Top half of a toy mouse's body, 200,000 a year. Datum: axle's middle, nose toward -Y, seam at Z = 0.

- Lower half: 2.6 mm dowel at Y -32.3, 4.6 high; 0.5 mm lip; 1.7 mm screws at X ±17.6, Y ±4.4, reaching Z 4.2.
- Drive: 29.4 wide; 4.6 mm necks on the axle to X ±19.4; cheek tops at Z 7.9, X ±5.6 to ±8.6.
- Cell: 10 wide, Y -12.8 to 8.7, top at Z 10.
- Board: top at Z -3.4; a charging plug pushes it up at Y -16.5.
- Nose: neck squeezed to 4.8 x 3.2 at Y -36.9, its loop reaching Z 1.6 round the dowel.
- Eyes: 1.3 mm stems at X ±7.3, Y -24.5.
- Wheels: 38 mm, hollow within radius 13.8 out to X ±23; 5.4 mm hubs with 6 mm washers start at X ±19.7.

Behind the neck, keep within 18.5 mm of the middle, except at the wheels. A 5 kg cat may stand on it; the cell must carry nothing.

The shell has to carry a cat past the cell, so the inside is laid out round that load. Two struts in the crown end 0.2 mm above the drive's cheeks. Two more ribs keep the cell down but end at Z 11, 1 mm clear of it.

ABS, injection moulded with a 1.2 mm wall, gives the skin in one shot, but such a wall takes ribs of only about 0.7 mm at the root without sink marks. The cell's two ribs only keep a light cell down, so they are 0.6 mm thick at the tip and 0.7 mm at the root; with the wall's 1.2 mm at the tip they would reach 1.3 mm, nearly twice what the skin takes. The struts must keep their thickness: 1 mm at the tip, 11 mm long and 6 mm tall, one bears the whole cat at 49 N / 11 mm² = 4.5 MPa and, with its tip free to slide on the cheek, buckles only at π² × 2200 MPa × 0.92 mm⁴ / (2 × 6 mm)² = 140 N. At 0.7 mm it would buckle at 47 N, under the cat. The board's rib needs its thickness too, against the plug. These three are 1.2 to 1.5 mm thick at the root and do leave sink marks, so the skin has a fine matt texture to hide them. The lower half's designer is asked for the same texture, so that the halves match. Ribs and posts stand along the pull with 0.6° of draft, and the flanks lean in from the seam by 1.7°, which lets the texture leave the mould; only the upright ends of snout, rump and side bosses stay smooth.

The side bosses reach X ±22.3, inside the hollow wheels, and hold the necks in half-round beds. Bulkheads at X ±14.9 leave 0.2 mm beside the drive at the seam. The screw posts have 1.35 mm pilot holes, with 0.5 mm left under the tips.

In the head, a socket takes the dowel with 0.04 mm of play for cement. It starts at Z 1.6, above the nose's loop. One rib reaches down to 0.1 mm above the board: it backs the board against the plug and stops the cell in front.

CAD program (build123d, mm):

```python
"""Upper shell."""
# The skin's fine matt texture, which hides the sink marks of the struts and the board's rib, isn't drawn.

import math
from functools import cache
from itertools import accumulate
from build123d import *

WHEEL_R = 19
DRAFT = 0.6  # ribs, posts and long cores
LEAD_IN = 0.3
SKIN = [
    (-36.9, 4.5, -36.9, 3.7), (-36.3, 5.5, -36.2, 4.6), (-35.0, 6.7, -34.6, 5.8), (-32.6, 8.4, -31.7, 7.3),  # snout
    (-29.5, 10.2, -27.9, 8.9), (-26.5, 11.5, -24.0, 10.2), (-23.8, 12.5, -20.3, 11.3), (-21.7, 13.1, -17.3, 12.1),  # head
    (-20.4, 13.4, -15.5, 12.5), (-19.6, 13.6, -14.5, 12.7), (-18.9, 13.6, -13.9, 12.7), (-17.8, 13.3, -13.5, 12.6),  # its back edge
    (-16.5, 12.8, -13.1, 12.3), (-15.6, 12.4, -12.8, 12.0), (-15.0, 12.4, -12.4, 12.1), (-14.2, 12.7, -11.9, 12.5),  # crease of the neck
    (-12.8, 13.4, -10.9, 13.4), (-10.5, 14.5, -9.1, 14.6), (-7.5, 15.7, -6.6, 15.7), (-4.0, 16.7, -3.6, 16.7),  # shoulders
    (0.0, 17.2, 0.0, 17.1), (4.0, 16.8, 4.0, 16.7), (7.8, 15.5, 7.8, 15.4), (11.1, 13.4, 11.1, 13.2),  # back
    (13.8, 10.7, 13.8, 10.5), (15.6, 7.6, 15.6, 7.4), (16.5, 4.8, 16.5, 4.7), (16.8, 2.8, 16.8, 2.8)]  # rump
ROOM = [
    (-35.7, 4.2, -35.7, 3.3), (-35.2, 4.9, -35.2, 3.9), (-34.2, 5.8, -34.0, 4.8), (-32.0, 7.4, -31.2, 6.2),
    (-29.0, 9.1, -27.5, 7.8), (-26.1, 10.4, -23.6, 9.1), (-23.4, 11.4, -20.0, 10.1), (-21.5, 11.9, -17.3, 10.8),
    (-20.3, 12.2, -15.7, 11.0), (-19.6, 12.3, -14.8, 11.0), (-18.9, 12.3, -14.2, 10.9), (-18.0, 12.1, -13.6, 10.8),
    (-16.8, 11.6, -13.0, 10.8), (-15.7, 11.2, -12.4, 10.9), (-14.8, 11.2, -11.8, 11.1), (-13.7, 11.6, -11.1, 11.6),
    (-12.3, 12.3, -10.2, 12.4), (-10.0, 13.4, -8.5, 13.5), (-7.1, 14.6, -6.2, 14.6), (-3.8, 15.5, -3.3, 15.5),
    (0.0, 16.0, 0.0, 15.9), (3.7, 15.6, 3.7, 15.5), (7.3, 14.4, 7.3, 14.3), (10.3, 12.5, 10.3, 12.3),
    (12.8, 10.0, 12.8, 9.8), (14.5, 7.1, 14.5, 6.9), (15.3, 4.6, 15.3, 4.5), (15.6, 2.8, 15.6, 2.8)]
LEAN = 0.03  # the flanks lean in from the seam, for draft
SWEEP = 1.6  # how the head's back edge curves from cheek to crown
WALL = 1.2
SNOUT_Y = SKIN[0][0]
BOSS_R, BOSS_WAIST, BOSS_END_R = 9.3, 8.7, 6.2  # side boss: at its root, where it starts to round, at its end
BOSS_FLARE, BOSS_ROUND, BOSS_END = 15.5, 19.5, 22.3  # x of these three
BOSS_BLEND = 1.2
LIP_H = 0.5
REBATE_DEPTH = 0.46
RIB = 1  # at the tip
POST_D = 3.4
PEG_AT = (0, -32.3)
PEG_D = 2.6
PEG_POST_D = 4.6
GLUE = 0.04  # play of the dowel's cemented seat
PLAY = 0.1
SHELL_SCREW = dict(d=1.7, length=8, head_d=3.2, head_h=1.4)
SHELL_SCREW_X = 17.6
SHELL_SCREW_Y = 4.4
SHELL_SCREWS = [(x, y) for x in (SHELL_SCREW_X, -SHELL_SCREW_X) for y in (-SHELL_SCREW_Y, SHELL_SCREW_Y)]
PILOT_D = 1.35
SHELL_SCREW_SEAT = 3.8
SCREW_POST_D = 3.8
TIP_ROOM = 0.5  # under a screw's tip
NOSE_NECK = (2.4, 1.6)
NOSE_LOOP_T = 3.2
EYE_X = 7.3
EYE_Y = -24.5
EYE_STEM_D, EYE_SEAT_Z = 1.4, 5
HUB_OPENING = 7
MOTOR_AT = (3.55, -8.4)
SLEEVE_R = 4.1
CHEEK_IN, CHEEK_OUT, CHEEK_TOP = 5.6, 8.6, 8  # thick enough to back the axle when its wheel is pressed on
COVER_X = 13.8
COVER_T = 0.9
NECK_D = 4.6
NECK_END = 19.4
BULKHEAD_X = COVER_X + COVER_T + 2 * PLAY  # room for its draft, and for the nylon drive unit to swell
STRUT_HALF, STRUT_Z = 5.5, 6.5  # two ribs in the crown, over the carrier's cheeks
BAY_Z = MOTOR_AT[1] + SLEEVE_R
CARRIER_HALF = MOTOR_AT[0] + SLEEVE_R
CELL_H = 14
CELL_L = 20
CELL_GUARD = 1.5
CELL_BACK = 8.7
PAD_T = 0.3
KEEPER_X, KEEPER_Y, KEEPER_GAP = 3.2, (-6, 6), 1  # two ribs over the cell, which stay clear of it when the crown is trodden on
KEEPER_T = 0.6  # at the tip; the draft makes it 0.7 at the root, which leaves no sink mark
CELL_Z = BAY_Z + PAD_T
CELL_FRONT = CELL_BACK - CELL_L - CELL_GUARD
BOARD_Z, BOARD_T = -4.2, 0.8  # underside
BOARD_TOP = BOARD_Z + BOARD_T
USB_Y = -16.5
UP = (Align.CENTER, Align.CENTER, Align.MIN)
SLOPE = math.tan(math.radians(DRAFT))


def polar(radius, angle):
    return radius * math.cos(math.radians(angle)), radius * math.sin(math.radians(angle))


@cache
def hull(depth):
    """Head and body above the seam, at a depth from the skin (0) to the room inside (1): one smooth face over hoops."""
    rows = [[a + (b - a) * depth for a, b in zip(*pair)] for pair in zip(SKIN, ROOM)]
    run = [0, *accumulate(math.dist(a, b) for a, b in zip(SKIN, SKIN[1:]))]
    seam, crown = (Edge.make_spline([Vector(*r[k:k + 2]) for r in rows], parameters=run).geom_adaptor() for k in (0, 2))
    turns = [polar(1, a) for a in range(0, 181, 10)]
    hoops = [(Vector(seam.Value(run[-1] * k / 90)), Vector(crown.Value(run[-1] * k / 90))) for k in range(91)]
    net = [[(s.Y * across * (1 - LEAN * up), s.X + (c.X - s.X) * up**SWEEP, c.Y * up) for across, up in turns] for s, c in hoops]
    skin = Face.make_surface_from_array_of_points(net, min_deg=3)
    front, *rims, back = skin.edges().sort_by(Axis.Y)
    sills = [Edge.make_line(e @ 0, e @ 1) for e in (front, back)]
    return Solid(Shell([skin, Face(Wire([front, sills[0]])), Face(Wire([back, sills[1]])), Face(Wire([*rims, *sills]))]))


@cache
def half_body(depth):
    """The hull with its two side bosses."""
    less = WALL * depth
    with BuildPart() as body:
        with BuildSketch():
            with BuildLine():
                root = Polyline((0, 0), (0, BOSS_R + 0.3 - less), (BOSS_FLARE - 4, BOSS_R + 0.3 - less))
                side = Spline(root @ 1, (BOSS_FLARE, BOSS_R - less), (BOSS_ROUND - less / 3, BOSS_WAIST - less), (BOSS_END - less - 0.3, BOSS_END_R - less / 2))
                Polyline(side @ 1, (BOSS_END - less, 0), (0, 0))
            make_face()
            mirror(about=Plane.YZ)
        revolve(axis=Axis.X, revolution_arc=180)
        add(hull(depth))
        if not depth:
            roots = [e for e in body.edges().filter_by(GeomType.BSPLINE) if 12 < abs(e.center().X) < BOSS_FLARE + 1 and e.center().Z > 3]
            fillet(roots, BOSS_BLEND)
    return body.part


def seam_face(depth):
    return half_body(depth).faces().filter_by(Plane.XY).sort_by(Axis.Z)[0]


def rib(x0, x1, y0, y1, z):
    """A drafted rib from its tip at z up into the crown."""
    with BuildPart() as part:
        with BuildSketch(Plane.XY.offset(z)):
            with Locations(((x0 + x1) / 2, (y0 + y1) / 2)):
                Rectangle(abs(x1 - x0), abs(y1 - y0))
        extrude(amount=WHEEL_R - z, taper=-DRAFT)
    return part.part


def post(d, z):
    """A drafted post from its tip at z up into the crown."""
    return Solid.make_cone(d / 2, d / 2 + (WHEEL_R - z) * SLOPE, WHEEL_R - z, Plane.XY.offset(z))


def pilot(d, depth, slope=0.0):
    """A cored hole from z = 0 upward, with a lead-in."""
    with BuildPart() as hole:
        with BuildSketch(Plane.XZ):
            Polygon((0, 0), (d / 2 + LEAD_IN, 0), (d / 2, LEAD_IN), (d / 2 - slope * depth, depth), (0, depth), align=None)
        revolve(axis=Axis.Z)
    return hole.part


def seats(more=0.0):
    """The beds in the seam for the nose and the necks of the gear covers, and the openings for the wheels' hubs."""
    with BuildPart() as beds:
        with BuildSketch(Plane.XZ.offset(-SNOUT_Y + 1)):
            Ellipse(NOSE_NECK[0] + more, NOSE_NECK[1] + more)
        extrude(amount=-WALL - 1.5)
        with BuildSketch(Plane.YZ):
            Circle((NECK_D + PLAY) / 2 + more)
        extrude(amount=BOSS_END, both=True)
        with BuildSketch(Plane.YZ.offset(BOSS_END - WALL - 0.5), Plane.YZ.offset(-BOSS_END - 1)):
            Circle(HUB_OPENING / 2 + more)
        extrude(amount=WALL + 1.5)
    return beds.part


def carrier_room(plane):
    """What the gear carrier takes out of the ribs that hold it."""
    with BuildPart() as room:
        with BuildSketch(plane):
            add(carrier_outline(PLAY))
        extrude(amount=CHEEK_OUT, both=True)
    return room.part


@cache
def shell_room():
    """The room in either shell, less the bulkheads, the saddles under the ends of the covers' necks and the posts that both have."""
    with BuildPart() as room:
        add(half_body(1))
        for side in (1, -1):
            add(rib(side * BULKHEAD_X, side * (BULKHEAD_X + WALL), -BOSS_R, BOSS_R, 0), mode=Mode.SUBTRACT)
            add(rib(side * (NECK_END - PLAY - WALL), side * (NECK_END - PLAY), -SHELL_SCREW_Y, SHELL_SCREW_Y, 0), mode=Mode.SUBTRACT)
        with Locations(*SHELL_SCREWS):
            add(post(SCREW_POST_D, 0), mode=Mode.SUBTRACT)
    return room.part


def lip_gaps(more=0.0):
    """Where the seam has no lip: at the snout and the side bosses."""
    with BuildPart() as gaps:
        with BuildSketch():
            Rectangle(2 * WHEEL_R + 10, 2 * BOSS_R + 1.4 + 2 * more)
            with Locations((0, -33)):
                Rectangle(8 + 2 * more, 10)
            with Locations((0, SNOUT_Y / 2)):
                Rectangle(2, -SNOUT_Y)
        extrude(amount=2 * LIP_H, both=True)
    return gaps.part


def carrier_outline(more=0.0):
    with BuildSketch() as outline:
        with Locations((0, MOTOR_AT[1] - SLEEVE_R - more)):
            Rectangle(2 * (CARRIER_HALF + more), CHEEK_TOP - MOTOR_AT[1] + SLEEVE_R + 2 * more, align=(Align.CENTER, Align.MIN))
        fillet(outline.vertices().group_by(Axis.Y)[-1], 5 + more)
        fillet(outline.vertices().group_by(Axis.Y)[0], SLEEVE_R + more)
        if not more:
            with Locations((0, MOTOR_AT[1] - SLEEVE_R)):
                Circle(1.2, mode=Mode.SUBTRACT)  # keeps the wall between the motors even
    return outline.sketch


with BuildPart() as room:
    add(shell_room())
    for x in (KEEPER_X, -KEEPER_X):
        add(rib(x - KEEPER_T / 2, x + KEEPER_T / 2, *KEEPER_Y, CELL_Z + CELL_H + KEEPER_GAP), mode=Mode.SUBTRACT)
    for x in (side * (CHEEK_IN + CHEEK_OUT) / 2 for side in (1, -1)):  # struts lead a load on the crown round the cell
        add(rib(x - RIB / 2, x + RIB / 2, -STRUT_HALF, STRUT_HALF, STRUT_Z) - carrier_room(Plane.YZ), mode=Mode.SUBTRACT)
    with Locations((*PEG_AT, NOSE_LOOP_T / 2)):  # socket for the dowel, cored down to the wall
        add(post(PEG_POST_D, 0) - pilot(PEG_D + GLUE, WHEEL_R), mode=Mode.SUBTRACT)
    with Locations((EYE_X, EYE_Y), (-EYE_X, EYE_Y)):
        add(post(POST_D, EYE_SEAT_Z), mode=Mode.SUBTRACT)
    prop = rib(-WALL / 2, WALL / 2, USB_Y - 1.8, CELL_FRONT - 3 * PLAY, BOARD_TOP + PLAY)  # backs the board against the plug's push, and stops the cell
    add(prop, mode=Mode.SUBTRACT)
with BuildPart() as shell:
    add(half_body(0))
    add(room.part, mode=Mode.SUBTRACT)
    add(split(prop, Plane.XY, Keep.BOTTOM, mode=Mode.PRIVATE))
    with BuildPart(mode=Mode.SUBTRACT):  # rebate for the lip
        extrude(seam_face(REBATE_DEPTH), amount=LIP_H + PLAY, dir=(0, 0, 1))
        add(lip_gaps(), mode=Mode.SUBTRACT)
    add(seats(), mode=Mode.SUBTRACT)
    with Locations(*SHELL_SCREWS):
        add(pilot(PILOT_D, SHELL_SCREW["length"] - SHELL_SCREW_SEAT + TIP_ROOM, SLOPE), mode=Mode.SUBTRACT)
    with Locations((EYE_X, EYE_Y, EYE_SEAT_Z), (-EYE_X, EYE_Y, EYE_SEAT_Z)):
        Cylinder(EYE_STEM_D / 2, BOSS_R, align=UP, mode=Mode.SUBTRACT)

result = shell.part
```
